- Ties a balloon module's case to a tube of its landing frame. The one at the front also holds the root of a propeller strut.
- Datum: the module's centre, at frame height; x to the right, y to the rear, z up.
- Case wall: a flat panel at y = -65.5, from x = -79 to -48 and z = 27.5 to 79. It has M3 inserts at x = -59, z = 33.5 and 56.
- Tube clamp: on a tube that runs diagonally to the front left at z = -4.5. Its ears take a 2.6 mm plate in the tube's vertical plane, with M2 screws 100.7 and 107.3 from the centre at z = 4.8. Its collar reaches up to z = 1.5.
- Strut: an eye with an M3 screw at x = -54, y = -74; its top face is at z = 13.5.
- Load at 10 g: 145 N over four brackets, 36 N each. The frame also sags and bends the strut's eye up and down.
- Outdoors, -75 °C. Four a year.

Three neighbours in three planes call for a plate, a web and a tab in one piece, which printing gives without tooling. It is solid ASA, printed with the wall face on the bed so that this face comes out flat.

The plate is 16 mm wide and 2.5 thick, with both wall screws in it. From it a 2.6 mm web runs out at 45° to the clamp. It rises to z = 52 at the wall, so the 36 N meets a deep section.

The tab over the strut's eye is the weak place, because it is bent across the layers. It is therefore 4 mm thick, widens at 45° from the 9 mm eye toward the wall, and has a 2.5 mm fillet at its root. I estimate 10 MPa there at 10 g, against a bond of about 15; this needs a test.

CAD program (OpenSCAD, mm):

```openscad
// Lower bracket.

$fn = 96;
eps = 0.01;

M2_CLEAR = 2.4;
M3_CLEAR = 3.4;
TUBE_OFFSET = 4.5;
CLAMP_R = 104;
CLAMP_LEN = 13;
CLAMP_D = 12;
EAR_TOP = 13;
CLAMP_SCREWS = [[-3.3, 9.3], [3.3, 9.3]];
BRACKET_X = 59;
BRACKET_W = 16;
BRACKET_T = 2.5;
BRACKET_SPAN = [13.5, 63];
BRACKET_SCREWS = [33.5, 56];
WEB_T = 2.6;
TAB_T = 4;
TAB_FILLET = 2.5;
CASE_L = 194;
PANEL_Y = 65.5;
STRUT_ROOT = [54, -74];
EYE = 9;

hand = -1;
tube_z = -TUBE_OFFSET;

bottom = BRACKET_SPAN[0];
top = BRACKET_SPAN[1];
yaw = 90 - hand * 135;
way = [cos(yaw), sin(yaw)];
root = PANEL_Y * sqrt(2);
tip = CLAMP_R + CLAMP_LEN / 2;
foot = tube_z + CLAMP_D / 2 + 0.3;
eye = [hand * STRUT_ROOT[0], STRUT_ROOT[1]];
face = -PANEL_Y - BRACKET_T;

module rounded_rectangle(w, h, r) {
    hull()
        for (x = [-1, 1], y = [-1, 1])
            translate([x * (w / 2 - r), y * (h / 2 - r)])
                circle(r);
}

// The tab is bent across the layers, so it widens from its eye to the web and has a fillet at its root
module tab() {
    flank = eye + way * EYE / 2;
    inner = eye[0] - hand * EYE / 2;
    outer = flank[0] + hand * (face - flank[1]);

    difference() {
        translate([0, 0, bottom])
            linear_extrude(TAB_T + TAB_FILLET) {
                polygon([
                    [inner, -PANEL_Y], [inner, eye[1]], flank,
                    [outer, face], [outer, -PANEL_Y]
                ]);
                translate(eye)
                    circle(d = EYE);
            }
        rotate([90, 0, 90])
            linear_extrude(2 * CASE_L, center = true)
                translate([face - BRACKET_W / 2, bottom + TAB_T + BRACKET_W / 2])
                    rounded_rectangle(BRACKET_W, BRACKET_W, TAB_FILLET);
    }
}

module web() {
    difference() {
        rotate([0, 0, yaw])
            rotate([90, 0, 0])
                linear_extrude(WEB_T, center = true)
                    polygon([
                        [root + 2, foot], [tip, foot], [tip, tube_z + EAR_TOP + 2],
                        [root + 9, 44], [root, 52], [root, bottom], [root + 2, bottom]
                    ]);
        translate([-CASE_L, -PANEL_Y, -top])
            cube([CASE_L, PANEL_Y, 2 * top]);
    }
}

module plate() {
    translate([hand * BRACKET_X, -PANEL_Y, (bottom + top) / 2])
        rotate([90, 0, 0])
            linear_extrude(BRACKET_T)
                rounded_rectangle(BRACKET_W, top - bottom, 2);
}

difference() {
    union() {
        tab();
        web();
        plate();
    }
    translate([eye[0], eye[1], bottom - eps])
        cylinder(d = M3_CLEAR, h = TAB_T + 2 * eps);
    for (z = BRACKET_SCREWS)
        translate([hand * BRACKET_X, -PANEL_Y + eps, z])
            rotate([90, 0, 0])
                cylinder(d = M3_CLEAR, h = BRACKET_T + 2 * eps);
    for (p = CLAMP_SCREWS)
        rotate([0, 0, yaw])
            translate([CLAMP_R + p[0], 0, tube_z + p[1]])
                rotate([90, 0, 0])
                    cylinder(d = M2_CLEAR, h = 2 * WEB_T, center = true);
}
```
